Owners open this lid by hand twice a year to change four AA cells, and it should look like part of the cat flap's housing. The bay is 144 mm wide at its front and, for draft, 144.35 mm at depth 19; with heights from the housing's bottom edge and depths from the door's face, it runs from height 198.5 to the top surface, which is 210 at depth 6 and slopes down 2.5 degrees toward the room, and its front, 35.5 deep at the middle, bows with a 1,500 mm radius. Behind, the bay ends at the rear cover's edge, at depth 6. The cells' tops are at height 206, in rows at depths 10.15 and 24.85, and decks at height 204 stand below it at x ±55.6 to ±68.5. Each deck has a 7 mm button at x ±62.3 and depth 14.5, with its top at height 205.3. At each end, at depth 19, a ledge with its underside at height 198.5 can be gripped through a gap 12.6 mm wide, and the housing has a fingernail slot at the front. Indoor use, 100,000 a year.

To match the housing it is ABS, and its top and front follow the same slope and bow, with a 1.8 mm wall. It is 0.2 mm narrower than the bay's front.

No tool means clips. One hangs at each end, 12 mm wide and about 1.35 mm thick, with a barb that stands 0.43 mm past the bay's end and catches under the ledge. Bent by that much over 10 mm, it strains by 1.5 x 1.35 x 0.43 / 10² = 0.87 %, which ABS bears at each battery change. The barb's upper side slopes at 45 degrees, so a pull with a fingernail frees it.

Two long ribs end 0.3 mm above the cells and keep them from jumping out of their contacts. Small feet stand on the decks, on either side of the buttons, so a press near the lid's ends goes there and not into the cells. In the middle, with 125 mm between the feet, the lid is an open L that twists about its front wall. With a torsion constant of about 75 mm⁴, 1.5 N pressed 17 mm behind that wall turns it by 1.5 x 17 x 125 / (4 x 830 x 75) = 0.013 rad, which lowers the rear rib, 24 mm behind the wall, by 0.3 mm, so almost any press there does reach the cells through the ribs. The mould needs no slides: its cavity reaches down outside the clips to form the barbs.

The model, in FreeCAD:

```python
"""Battery cover."""

import math
import FreeCAD as App
import Part
from FreeCAD import Vector

WALL = 2
RIB = 1.4
PLAY = 0.3
DRAFT = 0.6
SIZE = 210
TAPER = 2.5
SEAM = 6
BROW = 35.5
BROW_R = 1500
FACE = 41
EDGE_R = 2.5
BAY = 72
BAY_LIP = 198.5
BAY_Y = -17.5
TRAY_Z = 190.2
TRAY_T = 1.5
DECK_Z = 204
CELL_D = 14.3
CELL_L = 50.3
ROW = 7.35
CELL_Z = TRAY_Z + TRAY_T + CELL_D / 2
BUTTON_X = 62.3
CLIP_W = 12
CLIP_Y = -19


def prism(points, direction):
    """A closed outline, extruded."""
    return Part.Face(Part.makePolygon(points + points[:1])).extrude(direction)


def drafted_block(center, length, width, end_z):
    """A block that narrows by the draft from its center's height to end_z."""
    height = abs(end_z - center.z)
    inset = height * math.tan(math.radians(DRAFT))
    x, y = length / 2, width / 2
    # a wedge narrows along its own Y
    block = Part.makeWedge(
        -x, 0, -y, -y + inset, -x + inset,
        x, height, y, y - inset, x - inset,
    )
    block.rotate(Vector(0, 0, 0), Vector(1, 0, 0), 90 if end_z > center.z else -90)
    block.translate(center)
    return block


def brow(back=0):
    """The housing's bowed front, and all that lies behind it, under the sloping top."""
    height = SIZE + 1 - BAY_LIP
    radius = BROW_R - back
    front = Part.makeCone(
        radius,
        radius - height * math.tan(math.radians(DRAFT)),
        height,
        Vector(0, BROW_R - BROW, BAY_LIP),
        Vector(0, 0, 1),
    )
    slope = math.tan(math.radians(TAPER))
    top = SIZE - back
    side = [
        Vector(-SIZE, -FACE, BAY_LIP),
        Vector(-SIZE, 0, BAY_LIP),
        Vector(-SIZE, 0, top + SEAM * slope),
        Vector(-SIZE, -FACE, top + (SEAM - FACE) * slope),
    ]
    return prism(side, Vector(2 * SIZE, 0, 0)).common(front)


def make_battery_cover():
    """Drawn upright, in its place on the housing."""
    low, clip_low = BAY_LIP + PLAY, BAY_LIP - 2.5
    back = -SEAM - 0.15
    cover = drafted_block(
        Vector(0, (back - FACE) / 2, low), 2 * (BAY - 0.1), back + FACE, SIZE
    ).common(brow())
    top = max(cover.Faces, key=lambda face: face.CenterOfMass.z)
    front_edge = min(top.Edges, key=lambda edge: edge.CenterOfMass.y)
    cover = cover.makeFillet(EDGE_R, [front_edge])
    cover = cover.cut(brow(WALL - 0.2))

    # hold the cells down
    ribs = [
        drafted_block(Vector(0, y, SIZE - RIB), 2 * CELL_L, 1.2, CELL_Z + CELL_D / 2 + PLAY)
        for y in (BAY_Y - ROW, BAY_Y + ROW)
    ]

    # Clips at the ends, and feet that stand on the decks
    clip = [(-1.6, SIZE - RIB), (-1.4, clip_low), (-0.4, clip_low), (0.6, BAY_LIP - 1.1), (0.6, BAY_LIP - 0.7), (-0.1, BAY_LIP), (-0.25, SIZE - RIB)]
    clip_sides = drafted_block(Vector(0, CLIP_Y, SIZE), SIZE, CLIP_W, clip_low)
    clip = prism(
        [Vector(BAY + x, CLIP_Y - CLIP_W, z) for x, z in clip],
        Vector(0, 2 * CLIP_W, 0),
    ).common(clip_sides)
    clips = [clip, clip.mirror(Vector(0, 0, 0), Vector(1, 0, 0))]
    feet = [
        drafted_block(Vector(s * BUTTON_X, y, SIZE - RIB), 6, 1.2, DECK_Z)
        for s in (-1, 1)
        for y in (-SEAM - 2, 8 - BROW)
    ]
    return cover.multiFuse(ribs + clips + feet).removeSplitter()


result = make_battery_cover()
Part.show(result)
```
